The painted metal shoulder under a drone's rear hinge gets scraped when the craft is set down on rubble. A replaceable cover should take the scrapes. Datum: its fixing hole; x outboard, y aft.

- It sits in a recess 0.6 mm deep whose corners lie at (−8.9, −11.39), (3.8, −3.05), (3.8, 16.55) and (−8.9, 24.78), with radii of 1.6, 2.6, 4.1 and 1.6 mm.
- A notch in the recess's inner edge, 4.2 mm long about y = 15.4 and reaching 0.6 mm inboard, leaves room for a gate mark.
- The fixing is one M2 thread at the datum, for a pan-head screw 5 mm long.
- The cover may stand up to 3 mm below the shoulder's face.
- It must not turn on its single screw.
- Edges should shed grass and straps.
- Outdoors, −20 to 50 °C. Quantity: 12,000 a year.

A scraped cover should be cheap to replace, so it is a small two-plate moulding in PC-ABS with no inserts or clips. Its gate goes on the inner edge, where the notch takes the mark.

Its outline follows the recess with 0.1 mm of play. The four-sided shape keys it against turning, so one screw is enough. It is 2.9 mm thick: 0.6 mm sits in the recess and 2.3 mm stands below the shoulder. The sides lean in by 12°, which gives generous draft, but alone would leave the lower rim a sharp corner of 102° that can catch grass and straps. It is therefore rounded by 0.5 mm. A sloping facet takes down the outer rear corner for the same reason.

The screw's head sits in a 4.3 mm counterbore with 1 mm of plastic under it. That keeps the seat firm, but in a cover only 2.1 mm thick the pan head would stand about 0.5 mm below the face and take some of the scrapes itself. Once its cross recess is worn away, a cover can't be unscrewed and replaced. The other 0.8 mm of thickness is there for this: the counterbore is 1.9 mm deep and the 1.6 mm head lies 0.3 mm inside it. A cover should be replaced before that 0.3 mm has worn away.

The model, in FreeCAD:

```python
"""Left hinge cover, in the drone's coordinates: z points up, the shoulder's face is at z = 30, and the fixing hole is at x = 44.3, y = 59.8."""

import math
import FreeCAD as App
import Part
from FreeCAD import Vector

CLEAR = 2.3
BELLY_Z = 30
HINGE_COVER, COVER_SCREW = [(35.5, 48.6, 1.5), (48, 56.8, 2.5), (48, 76.3, 4), (35.5, 84.4, 1.5)], (44.3, 59.8)


def tan(degrees):
    return math.tan(math.radians(degrees))


def post(x, y, z0, z1, d):
    """A round boss or hole, d across."""
    return Part.makeCylinder(d / 2, z1 - z0, Vector(x, y, z0))


def inset(points, by):
    """The counterclockwise convex polygon with each side moved inward; corner radii follow."""
    corners, out = [Vector(p[0], p[1], 0) for p in points], []
    for k, p in enumerate(points):
        u = (corners[k] - corners[k - 1]).normalize()
        v = (corners[(k + 1) % len(points)] - corners[k]).normalize()
        q = corners[k] + Vector(-u.y - v.y, u.x + v.x, 0) * (by / (1 + u.dot(v)))
        out.append((q.x, q.y, p[2] - by))
    return out


def outline(points, level):
    """A closed wire square to z, from corners (x, y[, radius])."""
    corners, runs, edges = [Vector(p[0], p[1], level) for p in points], [], []
    for k, p in enumerate(points):
        here = corners[k]
        if len(p) < 3:
            runs.append([here])
            continue
        u = (corners[k - 1] - here).normalize()
        v = (corners[(k + 1) % len(points)] - here).normalize()
        half = math.acos(u.dot(v)) / 2
        middle = (u + v).normalize()
        runs.append([here + u * (p[2] / math.tan(half)),
                     here + middle * (p[2] / math.sin(half) - p[2]),
                     here + v * (p[2] / math.tan(half))])
    for run, following in zip(runs, runs[1:] + runs[:1]):
        if len(run) == 3:
            edges.append(Part.Arc(*run).toShape())
        edges.append(Part.LineSegment(run[-1], following[0]).toShape())
    return Part.Wire(edges)


cover = Part.makeLoft([outline(HINGE_COVER, BELLY_Z + 0.6),
                       outline(inset(HINGE_COVER, 3.6 * tan(12)), BELLY_Z - 3)], True, True)

# The lower face, which leaves the screw's head 0.3 inside, and the facet on its outer rear corner. A bend joins them, so that the rim's round runs on
profile = outline([(-30, -5), (30, -5), (30, 30 * tan(7.5)), (0, 0, 10), (-30, 0)], -30)
below = Part.Face(profile).extrude(Vector(0, 0, 60))
turn = App.Rotation(Vector(0, 0, 1), 32) * App.Rotation(Vector(1, 0, 0), 90)
below = below.transformed(App.Placement(Vector(41, 72, BELLY_Z - 2.3), turn).toMatrix())
cover = cover.cut(below)

# The lower rim is rounded, to shed grass and straps
under = [face.Edges for face in cover.Faces if face.BoundBox.ZMax < BELLY_Z]
rim = [edge for edge in cover.Edges
       if sum(any(edge.isSame(other) for other in edges) for edges in under) == 1]
cover = cover.makeFillet(0.5, rim)

cover = cover.cut(post(*COVER_SCREW, BELLY_Z - 3, BELLY_Z - 0.4, 4.3))
cover = cover.cut(post(*COVER_SCREW, 20, 40, CLEAR))

result = cover
Part.show(result)
```
